Behind the swinging handle on a 1:12 dollhouse drawer goes a decorative plate, like those on old chests. It protects the paint from the handle, and collectors will look at it closely.

Datum: midway between the two handle pins, on the drawer's face.
- Pin centres are 4.3 mm to either side. Shanks are 0.8 mm in diameter and pass through the plate. The heads are 1.9 mm balls with a flat seat about 1.2 mm across, which bears on the plate.
- The handle is a bow of 0.7 mm wire. It hangs from an axis 0.75 mm in front of the plate, and the middle of the wire reaches 3.2 mm below the datum. It must land on the plate when it swings in.
- The flat part of the drawer's face extends 4 mm above and below the datum and 18 mm to either side.
- Dry indoor use; 5,000 a year, with no money for a die.

The shape is a batwing: a three-pointed crest, two notched horns and a round ear about each pin. I cut it by laser from 0.4 mm brass C260 sheet, which needs no die and allows this much outline. Tumbling, polishing and lacquer follow.

It is 11.4 mm wide and about 6.4 mm high, so it lies wholly on the flat part of the drawer face. The lower edge runs down to a point about 3.2 mm below the pins, which puts metal behind the wire bow where it swings in.

The two holes are 0.9 mm, 0.1 mm over the shanks and smaller than the heads' 1.2 mm seats. The heads therefore trap the plate without any fastening of its own. At the narrowest place, about 0.6 mm of brass remains beside each hole. Most corners have a 0.2 mm radius, so that the points don't catch a fingernail, and the ears are rounded at 1.1 and 1.3 mm.

The model, in FreeCAD:

```python
"""Backplate."""

import FreeCAD as App
import Part
from FreeCAD import Vector

POST_X = 4.3
PLATE_T = 0.4
PLATE_R = 0.2
PLATE_HALF = [(0, 3.3), (0.8, 2.4), (1.7, 3.1), (1.2, 1.6, 0.5), (2.8, 1.1, 0.5), (2.9, 3.2), (3.6, 2.3), (4.4, 3.2),
              (4.4, 1.1), (5.7, 0.8, 1.1), (5.7, -2, 1.3), (3.3, -1.8), (2.6, -3), (1, -2.4), (0, -3.3)]  # x, y, radius
PLATE_OUTLINE = [(side * x, y, *(radius or [PLATE_R]))
                 for side, half in ((1, PLATE_HALF), (-1, PLATE_HALF[-2:0:-1])) for x, y, *radius in half]
POST_HOLE = 0.9

points = [Vector(x, y, 0) for x, y, radius in PLATE_OUTLINE]
plate = Part.Face(Part.makePolygon(points + points[:1])).extrude(Vector(0, 0, PLATE_T))
for x, y, radius in PLATE_OUTLINE:
    corner = Vector(x, y, PLATE_T / 2)
    edge = min(plate.Edges, key=lambda e: e.CenterOfMass.distanceToPoint(corner))
    plate = plate.makeFillet(radius, [edge])

result = plate
for x in (-POST_X, POST_X):
    result = result.cut(Part.makeCylinder(POST_HOLE / 2, PLATE_T + 2, Vector(x, 0, -1)))

Part.show(result)
```
